A detachable robot arm needs a plate to sit in. Measure from the arm's axis and the plate's front face.

The arm's foot is a 60 degree cone, 104 mm at the mouth and 97 mm at its small end, with a 70 mm skirt behind it that passes through. In front the arm has a flange that reaches 105 mm to the left and 55 mm up and down, with a 12.5 mm hole 85 mm to the left. There is a 6.5 mm slot at the bottom of the cone. The arm may go in one way only, and must be pushed off gently when it is let go.

At the left, 120 mm out, the plate's edge meets an upright beam, 20 mm thick and 132 mm high. Behind it sits a round cup, 132 mm outside and 108 mm inside, with four M5 threads on a 120 mm circle, at 45 degrees to the upright.

A strap across the corner of plate and beam takes an M5 screw in the plate's top edge, 80 mm to the left and 12.5 mm behind the front face. A warning tag hangs on an M3 screw in the front face, 35 mm to the left and 60 mm down.

Ropes squeeze arm and cup together through the plate with up to 38 kN. The arm's moment is 950 N m, bending downward. Five a year, outdoors.

The moment has to leave through one edge, so that edge sets the thickness. I mill the plate from 25 mm 6061-T6. Four M10 threads, 23 mm deep, clamp the beam, and two 10 mm pins, 72 mm apart, carry the shear: 950 / 0.072 = 13.2 kN each, or 66 MPa on the holes over 20 mm of pin. The fitter reams these through beam and plate together.

The squeeze passes almost straight through, from the flange round the cone's mouth to the cup's rim behind, so it hardly bends the plate.

The cone seat is only 6 mm deep. That centres the arm and still lets it tip out. A 12 mm dowel hole at the left and a 6 mm key hole at the bottom let the arm in one way only. Two M10 threads under the flange hold spring plungers that push it off.

The outline is 186 by 132 mm, with the free corners cut off by 36 mm. The cup's screws are sunk, so that the front face stays flat for the flange.

The model, in build123d:

```python
"""Root plate. Seen from the front, x points right, y up and z toward the arm, from the arm's axis.
The plate's back face lies at z = 0 and its front face at z = 25. KEY_Z, CUP_Z and the heights of the screws, pins, key and tag
are first given from the front of the arm's flange, 16 mm ahead of the plate's front face; seen_from and ROOT_PLATE bring them here."""

import math
from functools import cache
from build123d import *

PITCH = {2.5: 0.45, 3: 0.5, 4: 0.7, 5: 0.8, 6: 1, 8: 1.25, 10: 1.5, 12: 1.75, 16: 1.5, 20: 1.5}  # M16 and M20 are fine threads
CORE = {2.5: 2.05, 3: 2.5, 4: 3.3, 5: 4.2, 6: 5, 8: 6.8, 10: 8.5, 12: 10.2, 16: 14.5, 20: 18.5}
CLEARANCE = {2.5: 2.9, 3: 3.4, 4: 4.5, 5: 5.5, 6: 6.6, 8: 9, 10: 11, 12: 13.5}
DRILL_POINT = 140
FLANGE_T = 16
SEAT_D, SEAT_BORE_D, SEAT_ANGLE = 104, 97, 60  # a short cone, which centres the arm and lets it tip out
KEY_D = 6
KEY_Z = -22
KEY_R = 46.5
LOCATOR_X = -85
LOCATOR_D = 12
LOCATOR_L = 24
LOCATOR_PROUD = 6
EJECTORS = [(-70, side * 40) for side in (-1, 1)]
EJECTOR_D = 10
SHEAR_PIN_D, SHEAR_PIN_L = 10, 40
ROOT_PLATE_T, ROOT_PLATE_R, ROOT_PLATE_CORNER = 25, 66, 36
CUP_SCREW_R = 60
CUP_SCREWS = (45, 135, 225, 315)
BEAM_X = -140
BEAM_T = 20


def sin(degrees):
    return math.sin(math.radians(degrees))


def cos(degrees):
    return math.cos(math.radians(degrees))


def clock(radius, angle):
    """A point at that angle from the top, toward +x."""
    return radius * sin(angle), radius * cos(angle)


def spot(origin, way, x=None):
    """A place whose z points that way."""
    return Location(Plane(origin, x_dir=x, z_dir=way))


def seen_from(place, spots):
    return [place.inverse() * s for s in spots]


def raised(spots, height):
    return [s * Pos(0, 0, height) for s in spots]


def half_section(*points):
    """A sketch to revolve about z, from (radius, z) points."""
    with BuildSketch(Plane.XZ) as section:
        Polygon(*points, align=None)
    return section.sketch


@cache
def blind_hole(d, depth, core, core_depth):
    """The room of a tapped or reamed hole, with the drilled end under it."""
    tip = core_depth + core / 2 / math.tan(math.radians(DRILL_POINT / 2))
    with BuildPart() as room:
        revolve(half_section((0, 0), (d / 2, 0), (d / 2, -depth), (core / 2, -depth), (core / 2, -core_depth), (0, -tip)), Axis.Z)
    return room.part


def tapped(d, depth):
    add(blind_hole(d, depth, CORE[d], depth + 2 * PITCH[d]), mode=Mode.SUBTRACT)


def reamed(d, depth):
    add(blind_hole(d, depth, round(d) - 0.2, depth + 1), mode=Mode.SUBTRACT)


def stand(d, low, high, mode=Mode.ADD):
    """A cylinder along z between two heights."""
    with Locations((0, 0, (low + high) / 2)):
        Cylinder(d / 2, high - low, mode=mode)


LEFT = (-1, 0, 0)
CUP_Z = -FLANGE_T - ROOT_PLATE_T
ROOT_PLATE = Pos(0, 0, CUP_Z)
ROOT_SCREWS = [spot((BEAM_X + BEAM_T, y, CUP_Z + ROOT_PLATE_T / 2), LEFT) for y in (-54, -18, 18, 54)]
PIN_SEAT = SHEAR_PIN_L - BEAM_T + 1
ROOT_PINS = [spot((BEAM_X + BEAM_T, y, CUP_Z + ROOT_PLATE_T / 2), LEFT) for y in (-36, 36)]
STRAP_SCREWS = [spot((x, ROOT_PLATE_R, z), (0, 1, 0)) for x, z in ((BEAM_X + BEAM_T / 2, 8), (-80, CUP_Z + ROOT_PLATE_T / 2))]
CUP_SPOTS = [Pos(*clock(CUP_SCREW_R, a), CUP_Z) for a in CUP_SCREWS]
SEAT_KEY = spot((0, -KEY_R, KEY_Z), (0, -1, 0))
TAG_SPOT = Pos(-35, 6 - ROOT_PLATE_R, -FLANGE_T)

with BuildPart() as plate:
    with BuildSketch() as outline:
        with Locations((ROOT_PLATE_R, 0)):
            Rectangle(ROOT_PLATE_R - BEAM_X - BEAM_T, 2 * ROOT_PLATE_R, align=(Align.MAX, Align.CENTER))
        chamfer(outline.vertices().group_by(Axis.X)[-1], ROOT_PLATE_CORNER)
    extrude(amount=ROOT_PLATE_T)
    with Locations((0, 0, ROOT_PLATE_T)):
        CounterSinkHole(SEAT_BORE_D / 2, SEAT_D / 2, counter_sink_angle=SEAT_ANGLE)
    with Locations(*raised(seen_from(ROOT_PLATE, CUP_SPOTS), ROOT_PLATE_T)):
        CounterBoreHole(CLEARANCE[5] / 2, 9.5 / 2, 10)
    with Locations((LOCATOR_X, 0, ROOT_PLATE_T)):
        reamed(LOCATOR_D, LOCATOR_L - LOCATOR_PROUD)
    with Locations(*EJECTORS):
        Hole(EJECTOR_D / 2)
    with Locations(ROOT_PLATE.inverse() * SEAT_KEY):
        stand(KEY_D, 0, ROOT_PLATE_R, Mode.SUBTRACT)
    with Locations(*seen_from(ROOT_PLATE, ROOT_SCREWS)):
        tapped(10, 23)
    with Locations(*seen_from(ROOT_PLATE, ROOT_PINS)):
        Hole(SHEAR_PIN_D / 2, PIN_SEAT)
    with Locations(*seen_from(ROOT_PLATE, STRAP_SCREWS[1:])):
        tapped(5, 9)
    with Locations(*seen_from(ROOT_PLATE, [TAG_SPOT])):
        tapped(3, 7)

result = plate.part
```
